Over the nail of each glove fingertip, an air collar has to be pressed on a soft silicone neck so that 11 ports seal at 1 bar. This part presses it, and shields what lies there.

Datum: the front edge of a flat seat, 22 mm wide (25 mm on the thumb) and 17 mm long; x rearward, z up.

- Collar: x = 0.5 to 10, 12.6 mm wide, top at z = 3.2. Ears 17 mm wide end at x = 7. The ports lie at x = 1.6 and 3.
- Two 1.7 × 8 mm self-tapping screws at x = 9.4, y = ±8.7, drawn to 40 N each, with heads 3.2 mm across and 1.4 mm high.
- A coil lies flush in the seat at x = 11.4 to 15.4, y = -7 to 6, and must not be pressed.
- A ribbon of tubes, 10 mm wide and up to 2.4 mm high, leaves rearward and arches upward. Its pull must not shift the collar.
- The neck bulges 7 mm ahead of the seat.

Expect knocks. 750 a year.

If the cap sat flat on its seat, tolerances would decide whether the collar is pressed at all. So I make it a strap clamp: it touches down only on two heels behind the screws, at x = 12.2, and on a rib over the ports. The legs round the screws stop 0.3 mm short. Of the screws' 80 N, 80 × 2.8 / 9.9 = 23 N lands on the rib, even if the cap's height is 0.2 mm out.

The same legs stand 0.2 mm behind the collar's ears and catch the ribbon's pull.

PA12, sintered, suits this small piece with features underneath, and 750 a year don't pay for a mould. The plate is 1.8 mm thick and 22 mm wide. Its round nose reaches 9 mm ahead and covers the neck's bend, and its tail turns up where the ribbon leaves. The screw heads sit in wells 1.2 mm deep that are open to the sides, and their rounded tops stand 0.2 mm proud. The upper edges of the nose and sides are chamfered 0.6 mm against snagging.

Both edges of the tail's end are rounded to 0.5 mm. Left sharp, the upper one, the highest on the cap, could snag, and the lower one could rub the ribbon that rises past it. The rounding is 0.1 mm smaller than the chamfer, so that it runs out on the chamfer at each side.

CAD program (build123d, mm):

```python
"""Nail cap."""

import math
from build123d import *

BLOCK_HALF = 11
CAP_FROM, CAP_TO, CAP_W, CAP_T, CAP_GAP = -9, 21, 2 * BLOCK_HALF, 1.8, 3.5
CAP_RELIEF, CAP_HEEL = 0.3, (1.2, 3.4)
COLLAR_H = CAP_GAP - CAP_RELIEF
CAP_SCREWS = ((9.4, -8.7), (9.4, 8.7))
CAP_LEG = (4.4, 4.2)
CAP_SEAT = CAP_GAP + 0.6
SMALL_SCREW_HOLE = 1.9
COLLAR_W = 12.6
NECK_PORTS = (1.6, 3)  # x of the two rows of ports under the collar; the rib reaches from one to the other
PLAY = 0.2
ADD, CUT, KEEP = Mode.ADD, Mode.SUBTRACT, Mode.INTERSECT


def block(xs, ys, zs, mode=ADD, at=Pos()):
    """A box between the given faces; a single number is a width about the middle."""
    (x0, x1), (y0, y1), (z0, z1) = (sorted(v) if isinstance(v, tuple) else (-v / 2, v / 2) for v in (xs, ys, zs))
    with Locations(at * Pos(x0, y0, z0)):
        Box(x1 - x0, y1 - y0, z1 - z0, align=Align.MIN, mode=mode)


def posts(places, d, z0, z1, mode=ADD, at=Pos()):
    """Round posts, or holes, along z."""
    with Locations(*[at * Pos(x, y, (z0 + z1) / 2) for x, y in places]):
        Cylinder(d / 2, abs(z1 - z0), mode=mode)


def prism(face, plane, start, end, mode=ADD):
    """Extrudes a flat outline, laid on the plane, between two distances from it."""
    return extrude(plane.offset(start) * face, end - start, dir=plane.z_dir, mode=mode)


def corners(path, radius):
    """Each rounded corner of a path: its centre, its heading before it, and its turn (to the left, in radians)."""
    found = []
    for a, b, c in zip(path, path[1:], path[2:]):
        before, after = math.atan2(b[1] - a[1], b[0] - a[0]), math.atan2(c[1] - b[1], c[0] - b[0])
        turn = math.remainder(after - before, math.tau)
        centre = Vector(b) + Vector(-radius * abs(math.tan(turn / 2)), math.copysign(radius, turn)).rotate(Axis.Z, math.degrees(before))
        found.append((centre, before, turn))
    return found


def left(heading):
    return Vector(-math.sin(heading), math.cos(heading))


def corner_arc(centre, heading, turn, radius, depth=0):
    return Edge.make_three_point_arc(*(centre + left(heading + turn * part) * (depth - math.copysign(radius, turn)) for part in (0, 0.5, 1)))


def folded(path, radius, near, far):
    """The section of a sheet that follows a path with rounded corners, between two distances to its left."""
    bends, edges, ends = corners(path, radius), [], []
    for depth in (near, far):
        first = last = Vector(path[0]) + left(bends[0][1]) * depth
        for centre, heading, turn in bends:
            arc = corner_arc(centre, heading, turn, radius, depth)
            edges += [Edge.make_line(last, arc @ 0), arc]
            last = arc @ 1
        ends.append((first, Vector(path[-1]) + left(heading + turn) * depth))
        edges.append(Edge.make_line(last, ends[-1][1]))
    return Face(Wire(edges + [Edge.make_line(a, b) for a, b in zip(*ends)]))


top = CAP_GAP + CAP_T
with BuildPart() as part:
    prism(folded(((CAP_FROM - 1, CAP_GAP), (CAP_TO, CAP_GAP), (CAP_TO + 4, CAP_GAP + 3.4)), 6, 0, CAP_T), Plane.XZ, -CAP_W, CAP_W)
    with BuildSketch():
        with Locations((CAP_FROM + 40, 0)):
            SlotOverall(80, CAP_W)
    extrude(amount=20, mode=KEEP)
    upper = [face for face in part.faces() if face.normal_at().Z > 0.7]
    chamfer([edge for face in upper for edge in face.edges() if abs(edge.center().Y) > 1 or edge.center().X < 0], 0.6)
    fillet(part.faces().sort_by(Axis.X)[-1].edges().filter_by(Axis.Y), 0.5)  # the tail's end, against snagging above and rubbing the ribbon below
    for x, y in CAP_SCREWS:
        block(*CAP_LEG, (CAP_RELIEF, CAP_GAP), at=Pos(x, y + math.copysign(PLAY, y), 0))
        block(*CAP_HEEL, (0, CAP_GAP), at=Pos(x + (CAP_LEG[0] + CAP_HEEL[0]) / 2, math.copysign(CAP_W - CAP_HEEL[1], y) / 2, 0))
    block(NECK_PORTS, COLLAR_W, (COLLAR_H, CAP_GAP))
    posts(CAP_SCREWS, SMALL_SCREW_HOLE, 0, top, CUT)
    for x, y in CAP_SCREWS:
        with BuildSketch(Plane.XY.offset(CAP_SEAT)):
            with Locations((x, y + math.copysign(2, y))):
                SlotCenterToCenter(4, 3.4, rotation=90)
        extrude(amount=CAP_T, mode=CUT)

result = part.part
```
